The wire handle of a transceiver module needs a comfortable place for one fingertip. Origin midway between the two wire ends, on the wire's axis; mm.
- Wire: 0.8 diameter, steel, entering from both sides along x and straight out to x ±4.85. The last 1.5 of each end is flattened to 1.57 × 0.32, flat side towards the module; the ends are 0.6 apart.
- Module's top face: 1.05 from the axis when the handle is shut.
- Catch on that face: a nub 1.6 wide and 0.8 high. Its holding face leans at 50° and starts 0.7 ahead of the axis; the piece must ride over it and snap behind it.
- Room outwards: 2.4 from the axis.
- Finger force 2 to 6 N at the catch; 12.5 N when pulling the module out.
- Indoor use, 0 to 70 °C; 500,000 pieces yearly.

Two separate wire ends have to be joined and covered, so the piece is moulded straight over them. PA6 is tough enough to snap over the nub again and again.

It is a plain bar, 9.4 mm long, 2.4 mm wide and 1.8 mm high. The length ends at x ±4.7, 0.15 mm short of the wire's bends, so the mould closes on straight wire. The height leaves 0.5 mm of plastic around the round wire and 0.15 mm of air over the module's face. The width leaves about 0.4 mm beside the flattened ends.

Those flats are wider than the wire, so the plastic locks behind them and can neither turn nor slide off. The long edges are rounded to 0.8 mm. They ride over the nub without a sharp corner to wear, and they suit a fingertip. The parting lies in the plane of the wire's legs, and no slide is needed.

CAD program (FreeCAD, mm):

```python
"""Grip. Moulded over the two ends of the wire."""

import FreeCAD as App
import Part
from FreeCAD import Vector

WIRE_D, WIRE_R, ARM_X = 0.8, 1.6, 6.45
GRIP_L, GRIP_W, GRIP_H, GRIP_R, JOINT_GAP = 9.4, 2.4, 1.8, 0.8, 0.6
FLAT_L, FLAT_W, FLAT_T, FLAT_RUN = 1.5, 1.96 * WIRE_D, 0.4 * WIRE_D, 1.2 * WIRE_D  # the wire's ends are flattened to key the grip


def across_x(wire, x):
    # stand an XY profile up in the YZ plane at x
    wire.Placement = App.Placement(Vector(x, 0, 0), App.Rotation(Vector(1, 1, 1), 120))
    return wire


def flat_profile(x):
    r = FLAT_T / 2
    s = FLAT_W / 2 - r
    p1, p2, p3, p4 = Vector(-s, r, 0), Vector(s, r, 0), Vector(s, -r, 0), Vector(-s, -r, 0)
    edges = [
        Part.LineSegment(p1, p2).toShape(),
        Part.Arc(p2, Vector(s + r, 0, 0), p3).toShape(),
        Part.LineSegment(p3, p4).toShape(),
        Part.Arc(p4, Vector(-s - r, 0, 0), p1).toShape(),
    ]
    return across_x(Part.Wire(edges), x)


def round_profile(x):
    return across_x(Part.Wire([Part.makeCircle(WIRE_D / 2)]), x)


def make_wire_end():
    # flattened end and the straight of the leg; one half, mirrored below
    tip = JOINT_GAP / 2
    neck = tip + FLAT_L + FLAT_RUN
    flat = Part.Face(flat_profile(tip)).extrude(Vector(FLAT_L, 0, 0))
    run = Part.makeLoft([flat_profile(tip + FLAT_L), round_profile(neck)], True)
    leg = Part.Face(round_profile(neck)).extrude(Vector(ARM_X - WIRE_R - neck, 0, 0))
    return flat.fuse(run).fuse(leg).removeSplitter()


wire_end = make_wire_end()
grip = Part.makeBox(GRIP_L, GRIP_W, GRIP_H, Vector(-GRIP_L / 2, -GRIP_W / 2, -GRIP_H / 2))
long_edges = [e for e in grip.Edges if abs(e.tangentAt(e.FirstParameter).x) > 0.99]
grip = grip.makeFillet(GRIP_R, long_edges)
grip = grip.cut(wire_end)
grip = grip.cut(wire_end.mirror(Vector(0, 0, 0), Vector(1, 0, 0)))

result = grip.removeSplitter()
Part.show(result)
```
